The wrapper follows its load with a wheel that rolls along it, and the operator sets that wheel's height by hand. You have the upright stem that carries the wheel.

It slides in a guide 42 mm long with a 16.25 mm bore, and an M8 clamp screw presses on its side. Below, an M10 screw comes up through the wheel and a collar 22 mm across and reaches 24.5 mm into the stem; the wheel's centre is then 68 mm below the stem's lower end. On top sits a knob with an M8 x 14 stud. Collar and knob are the end stops against the guide.

We want at least 110 mm of adjustment. The load pushes the wheel sideways with 100 N; take double for knocks. Indoor use, moved often, 150 a year.

The guide's bore calls for 16 mm bar, which leaves 0.25 mm to slide. Bright stainless 303 is straight and smooth enough as bought. It needs no plating that the clamp screw would scrape off, and it taps easily. So the part is only sawn and tapped.

Length follows from the stops: 42 mm of guide plus 121 mm of adjustment gives 163 mm.

The worst case is the wheel right down. Its centre is then 68 + 121 = 189 mm below the guide, and 200 N makes 38 N·m. The solid 16 mm section takes that at 94 MPa.

The lower thread is M10, 28 mm deep, so the screw never bottoms before it clamps the collar. The upper is M8, 16 mm deep, for the 14 mm stud.

The model, in build123d:

```python
"""Feeler stem."""

import math
from build123d import *

PITCH = {3: 0.5, 4: 0.7, 5: 0.8, 6: 1, 8: 1.25, 10: 1.5, 12: 1.75}
CORE = {3: 2.5, 4: 3.3, 5: 4.2, 6: 5, 8: 6.8, 10: 8.5}
ARM_H = 20
ARM_Z = 195
ARM_RISE = 97
BOSS_PROUD = 4
BOSS_HEAD = 18
STEM_D = 16
FEELER_UP, FEELER_DOWN = 56, 65
UP = (0, 0, 1)
DOWN = (0, 0, -1)
CUT = Mode.SUBTRACT


def outline(*corners):
    """A face through corners (u, v) or (u, v, radius)."""
    face = Face(Wire.make_polygon([c[:2] for c in corners]))
    for u, v, radius in (c for c in corners if len(c) > 2):
        face = face.fillet_2d(radius, [face.vertices().sort_by_distance((u, v, 0))[0]])
    return face if face.normal_at().Z > 0 else -face


def at(point, way=UP, x_dir=None):
    """The place whose z axis points along way."""
    return Location(Plane(point, x_dir=x_dir, z_dir=way))


def rod(d, start, way, length, mode=Mode.ADD):
    add(Solid.make_cylinder(d / 2, length, Plane(start, z_dir=way)), mode=mode)


def spin(*corners, mode=Mode.ADD, place=Location()):
    """Revolves the outline (r, z) about z."""
    add(place * Solid.revolve(Plane.XZ * outline(*corners), 360, Axis.Z), mode=mode)


def tapped(d, depth, point, way):
    """A blind thread that opens toward way, over its core hole and drill point."""
    core, bottom = CORE[d] / 2, depth + 3 * PITCH[d]
    spin((0, 1), (d / 2, 1), (d / 2, -depth), (core, -depth), (core, -bottom), (0, -bottom - core * math.tan(math.radians(31))), mode=CUT, place=at(point, way))


ARM_TOP = ARM_Z + ARM_RISE + ARM_H / 2
BOSS_LOW = ARM_TOP - ARM_H - BOSS_HEAD
STEM_Z, STEM_TOP = BOSS_LOW - FEELER_UP, ARM_TOP + BOSS_PROUD + FEELER_DOWN

with BuildPart() as part:
    rod(STEM_D, (0, 0, 0), UP, STEM_TOP - STEM_Z)
    tapped(10, 28, (0, 0, 0), DOWN)
    tapped(8, 16, (0, 0, STEM_TOP - STEM_Z), UP)

result = part.part
```
